A welding carriage pulls itself along a brass rack of module 1.5 and 10 mm width, and this gear does the pulling. Its shaft is 10 mm in diameter and lies across the rack, 15.2 mm above the rack's pitch line. Measured along the shaft from the rack's middle, a bearing's inner ring, 13.8 mm across, ends at -9 mm. On the other side a mitre gear passes over the shaft from 5.9 mm onward and leaves a radius of 9.7 mm. The shaft has a 3 mm cross hole at 10 mm. The rated pull is 300 N, and 740 N when the carriage stalls against its stop, at 9 turns a minute in open dust. 300 are needed a year.

With module 1.5, 20 teeth give a pitch radius of 15 mm, which leaves 0.2 mm of extra depth for a rack that isn't quite straight. The teeth are 10 mm wide, as the rack is, and end 0.9 mm before the mitre gear.

At stall the tooth roots bear about 740 / (10 × 1.5 × 0.32) = 154 MPa. C45 takes that without hardening.

A collar of 13.5 mm, 4 mm long, rests on the bearing's inner ring and sets the teeth over the rack. On the other side a hub of 16 mm, 10 mm long, passes under the mitre gear with 1.7 mm to spare. It has a 3 mm cross hole at its middle. Stall torque is 740 N × 15 mm = 11.1 N m, so a pin there bears 1.1 kN in each shear plane.

Bore and rim are turned in one set-up, the teeth are hobbed on the bore, and the gear is blackened.

The model, in CadQuery:

```python
"""Pinion. z runs along the shaft from the collar's face on the bearing; the rack's middle is at z = 9."""

from math import acos, cos, pi, radians, sin, tan
import cadquery as cq

PRESSURE_ANGLE, BACKLASH = 20, 0.05
EDGE = 0.4  # lead-in on shaft ends and bores
RACK_M = 1.5
RACK_W = 10
PINION_TEETH = 20
PINION_PIN_X = 10
DRIVE_SHAFT_D = 10
PINION_STEPS = [(13.5, 4), (RACK_M * (PINION_TEETH + 2), RACK_W), (16, 10)]


def flank(m, teeth):
    """(radius, half angle) up one side of an involute tooth."""
    alpha, r = radians(PRESSURE_ANGLE), m * teeth / 2
    base, root, tip = r * cos(alpha), r - 1.25 * m, r + m
    half = (m * pi / 2 - BACKLASH) / (2 * r) + tan(alpha) - alpha
    start = max(base, root)
    radii = [start + (tip - start) * (k / 5) ** 1.5 for k in range(6)]
    return root, [(s, half - tan(acos(base / s)) + acos(base / s)) for s in radii]


def polar(r, a):
    return r * cos(a), r * sin(a)


def toothed(m, teeth, z0, z1):
    """Teeth between z0 and z1; a tooth lies on +x."""
    root, side = flank(m, teeth)
    pitch, foot = 2 * pi / teeth, side[0][1]
    wheel = cq.Workplane("XY", origin=(0, 0, z0)).moveTo(*polar(root, -foot))
    for k in range(teeth):
        a = k * pitch
        up = [polar(r, a - h) for r, h in side]
        down = [polar(r, a + h) for r, h in side[::-1]]
        wheel = (
            wheel.lineTo(*up[0])
            .spline(up[1:], includeCurrent=True)
            .lineTo(*down[0])
            .spline(down[1:], includeCurrent=True)
            .lineTo(*polar(root, a + foot))
            .lineTo(*polar(root, a + pitch - foot))
        )
    return wheel.close().extrude(z1 - z0)


(collar_d, collar_w), (_, rim_w), (hub_d, hub_w) = PINION_STEPS
z0 = collar_w
z1 = z0 + rim_w

collar = cq.Workplane("XY").circle(collar_d / 2).extrude(collar_w).faces("<Z").chamfer(EDGE)
hub = cq.Workplane("XY", origin=(0, 0, z1)).circle(hub_d / 2).extrude(hub_w).faces(">Z").chamfer(EDGE)
cross_hole = cq.Workplane("XZ", origin=(0, 0, PINION_PIN_X + 9)).circle(3 / 2).extrude(hub_d / 2, both=True)
bore = cq.Workplane("XY").circle(DRIVE_SHAFT_D / 2).extrude(z1 + hub_w)

result = (
    toothed(RACK_M, PINION_TEETH, z0, z1)
    .union(collar)
    .union(hub)
    .cut(bore)
    .faces("<Z or >Z")
    .edges(cq.selectors.RadiusNthSelector(0))
    .chamfer(EDGE)
    .cut(cross_hole)
)
```
